We need a hub between a gear motor and the crank that moves a robot's door. Heights are from the top of the plate beneath.

A plastic bush in the plate has a 10 mm bore from -6 to +1 mm and an 18 mm flange. From above comes the motor's 8 mm shaft, with a flat to 7 mm; it ends at +9. The motor's bracket begins at +22. The crank has a 20 mm bore and sits from +1.5 to +9.5 on a tolerance ring, 18 x 20 x 8 mm, which slips at 6 N m to save the gearbox.

The motor gives up to 5 N m. When someone pulls at the shut door, a link at +12 loads the crank sideways with 1.3 kN. The crank must not climb off. 1,000 a year.

Three diameters do the work. A journal of 9.95 mm runs in the bush, so the motor's shaft doesn't bear the link's 1.3 kN alone. An 18 mm seat takes the tolerance ring and rests on the bush's flange. A 22 mm collar above overlaps the crank's 20 mm bore and keeps it down.

Journal and seat are turned in one set-up, because a seat that runs out would make the ring slip unevenly. I choose free-cutting stainless steel: passivating adds no thickness to the ring's seat or the journal.

The motor's shaft enters 11.5 mm into a blind 8 mm bore, 13 mm deep. An M5 set screw bears on its flat, with 7 mm of thread in the collar's wall. Whether that one screw holds 6 N m for long is to be tested. The top stays 1.5 mm below the bracket.

The model, in OpenSCAD:

```openscad
// Clutch hub. It sits on the gear motor's shaft and runs in a bush of the plate beneath; shaft and bush share the link's force.
// z = 0 is the hub's lower end, 6 mm below the plate's top.

$fn = 96;

eps = 0.01;
WORM_SHAFT = 8;  // output shaft's diameter
TOP_Z = 946;
BUSH_FLANGE = 1;
JOURNAL_D = 10;
DOOR_BUSH_L = 7;
ARM_Z = TOP_Z + 1.5;
ARM_T = 8;
CLUTCH_RING = [20, 18];
CLUTCH_COLLAR = [22, 11];
CLUTCH_BORE_L = 13;

// A turned piece on z = 0, with both ends chamfered. steps: diameter, up to.
module stepped(steps, c = 0.5) {
    last = len(steps) - 1;
    foot_r = steps[0][0] / 2;
    head_r = steps[last][0] / 2;
    head_z = steps[last][1];
    rotate_extrude()
        polygon([
            [0, 0],
            [foot_r - c, 0],
            [foot_r, c],
            for (i = [0 : last - 1], k = [i, i + 1]) [steps[k][0] / 2, steps[i][1]],
            [head_r, head_z - c],
            [head_r - c, head_z],
            [0, head_z]
        ]);
}

JOURNAL = JOURNAL_D - 0.05;
CLUTCH_Z = TOP_Z + BUSH_FLANGE - DOOR_BUSH_L;
CLUTCH_STEPS = [
    [JOURNAL, DOOR_BUSH_L],
    [CLUTCH_RING[1], ARM_Z + ARM_T - CLUTCH_Z],
    [CLUTCH_COLLAR[0], ARM_Z + ARM_T + CLUTCH_COLLAR[1] - CLUTCH_Z]
];
CLUTCH_TOP = CLUTCH_STEPS[2][1];
CLUTCH_SCREW_Z = CLUTCH_TOP - CLUTCH_COLLAR[1] / 2;

difference() {
    stepped(CLUTCH_STEPS);
    translate([0, 0, CLUTCH_TOP - CLUTCH_BORE_L])
        cylinder(d = WORM_SHAFT, h = CLUTCH_BORE_L + eps);
    // set screw, on the shaft's flat
    translate([0, 0, CLUTCH_SCREW_Z])
        rotate([0, 90, 0])
            cylinder(d = 5, h = CLUTCH_COLLAR[0]);
}
```
